- Holds a robot's plastic shoulder cap at its distance behind the steel shoulder plate.
- Datum: the plate's rear edge, 8 mm thick, with an M4 thread 7.5 mm deep.
- The outside of the cap's rear wall lies about 43 mm behind that edge; the wall is 3 mm of nylon. Its hole can be made to suit, and the spacer is to stay in the cap when that comes off.
- An M4 x 50 cap screw, head 7 mm across, goes in from behind.
- Loads: the screw's pull, about 1.5 kN, and knocks on the cap.
- Indoors; the rear end is visible.
- 480 a year, four to a robot.

If the screw head pulled on the nylon, the wall would bend in and the screw would work loose. So the screw clamps metal only: a sleeve 44 mm long stands on the plate's edge and ends about 1 mm proud of the cap's outside. The M4 x 50 screw then has 6 mm of thread in the plate.

Outside it is 10 mm. That gives the 7 mm screw head a full seat and a firm stand across the 8 mm edge. The bore is 4.5 mm. The screw's 1.5 kN over 63 mm² is 24 MPa, little for aluminium.

The sleeve is bonded into the cap's wall, so it carries the cap and cannot fall inside when the screw is out. It is plain turned bar in 6061-T6, which needs no coating for its visible end.

CAD program (FreeCAD, mm):

```python
"""Cap spacer."""

import FreeCAD as App
import Part
from FreeCAD import Vector

CLEAR = {3: 3.4, 4: 4.5, 5: 5.5, 6: 6.6, 8: 9}  # clearance holes
CAP_SPACER = (10, 44)


def ring(outside, bore, length):
    sleeve = Part.makeCylinder(outside / 2, length)
    return sleeve.cut(Part.makeCylinder(bore / 2, length + 2, Vector(0, 0, -1)))


result = ring(CAP_SPACER[0], CLEAR[4], CAP_SPACER[1])
Part.show(result)
```
